An infrared sensor on each side of a cleaning robot measures the distance to the wall. It looks out through an opening in the shell, which needs a pane that keeps out dust and hides the sensor.

Depths count inward from a plane just outside the shell.
- At that plane the opening is 13 × 24 mm with 2.5 mm corners. It narrows by 15° on every side.
- The shell's curved outer face lies 0.5 to 1.1 mm deep, its inner face 3.2 to 4.0 mm.
- Room behind the shell is free to a depth of 5 mm.

The pane is pushed in from outside and bonded. It must not stand proud, since the robot brushes along walls. Two per robot: 6,000 a year.

The pane has to pass infrared and look black, so it is moulded in dark polycarbonate, which also takes knocks.

Its edges have the opening's own 15° taper. Pushed in from outside, it wedges at one depth and centres itself, so the adhesive needs no fixture and no ledge. The same taper lets it leave the mould.

The face measures 12 × 23 mm with 2 mm corners. The opening has that size 1.85 mm deep, so the pane comes to rest there. That is 0.8 to 1.3 mm below the shell's curved surface, and a wall can't scratch it. At 1.6 mm thick it ends about level with the shell's inner face, and the taper offers the adhesive nearly the whole remaining wall. Both faces are flat, so the pane doesn't bend the sensor's beams, and one mould serves both sides.

CAD program (CadQuery, mm):

```python
"""Side window. Dark pane of a wall sensor; its outer face is on z = 0."""

import cadquery as cq

SIDE_WINDOW_Y, SIDE_WINDOW_Z, SIDE_WINDOW_T = (2, 15), (41, 65), 1.6

width, height = SIDE_WINDOW_Y[1] - SIDE_WINDOW_Y[0], SIDE_WINDOW_Z[1] - SIDE_WINDOW_Z[0]

outline = cq.Sketch().rect(width - 1, height - 1).vertices().fillet(2).reset()

result = cq.Workplane("XY").placeSketch(outline).extrude(SIDE_WINDOW_T, taper=15)
```
